The driven wheels of a small indoor robot need something that grips tables, vinyl and wood. Two for each robot makes 10,000 a year.

It goes on a plastic rim 7 mm wide and 70 mm in diameter, which drops by 0.06 in radius toward both faces. Around the rim's middle runs a ridge 0.5 high, 1 wide on top and 3 at its base. Pupils fit and remove it by hand, without glue.

The axle should run 39 to 40 mm above the floor. The motor can put 0.09 N m through the wheel, and the part mustn't creep round the rim. The floor pushes up to 10 N. The robot also turns on the spot, which scrubs the part sideways.

Natural rubber grips smooth floors and stretches on by hand, and it is pressed in a simple mould.

The bore is about 68.5 for a 70 rim, a stretch of 2.2 %. With a modulus near 2 MPa and a section of about 31 mm², the ring pulls with 1.4 N. That presses on the rim with 2π × 1.4 = 9 N in all. At a friction of 0.6 it holds 9 × 0.6 × 0.035 = 0.19 N m, twice the stall torque.

A groove in the bore matches the rim's ridge and stops the tyre walking off sideways. It is only 0.5 deep, so the tyre strips off the mould's core. The bore widens at both faces to start it onto the rim.

It is moulded 78 across and grows to about 79 when stretched, which keeps the axle in its range. The shoulders are rounded to 1.6, which leaves a flat tread of 3.8 and eases the scrub in turns.

CAD program (OpenSCAD, mm):

```openscad
// Tyre.

$fn = 180;

DRAFT = 1;
WHEEL_D = 78;
TYRE_W = 7;
TYRE_SHOULDER = 1.6;
TYRE_STRETCH = 0.8;  // the tyre's bore is this much under the rim, a side, behind a lead-in as deep
RIM_D = 70;
RIDGE_H = 0.5;  // keeps the tyre on the rim
RIDGE_W = 3;

function lean(height, degrees = DRAFT) = height * tan(degrees);

half = TYRE_W / 2;
bore = RIM_D / 2;
lip = bore - lean(half);

// The tyre's seat from the lead-in to the groove, with its draft.
seat = [
    for (p = [[bore, half - TYRE_STRETCH], [bore, RIDGE_W / 2], [bore + RIDGE_H, RIDGE_H]])
        [p[0] - TYRE_STRETCH + lean(p[1]), p[1]]
];

shoulder = [
    for (i = [0:24])
        [WHEEL_D / 2 - TYRE_SHOULDER, half - TYRE_SHOULDER]
            + TYRE_SHOULDER * [cos(i * 90 / 24), sin(i * 90 / 24)]
];

module section() {
    upper = concat(shoulder, [[lip, half]], seat);
    lower = [for (i = [len(upper) - 1:-1:0]) [upper[i][0], -upper[i][1]]];
    polygon(concat(upper, lower));
}

rotate_extrude() section();
```
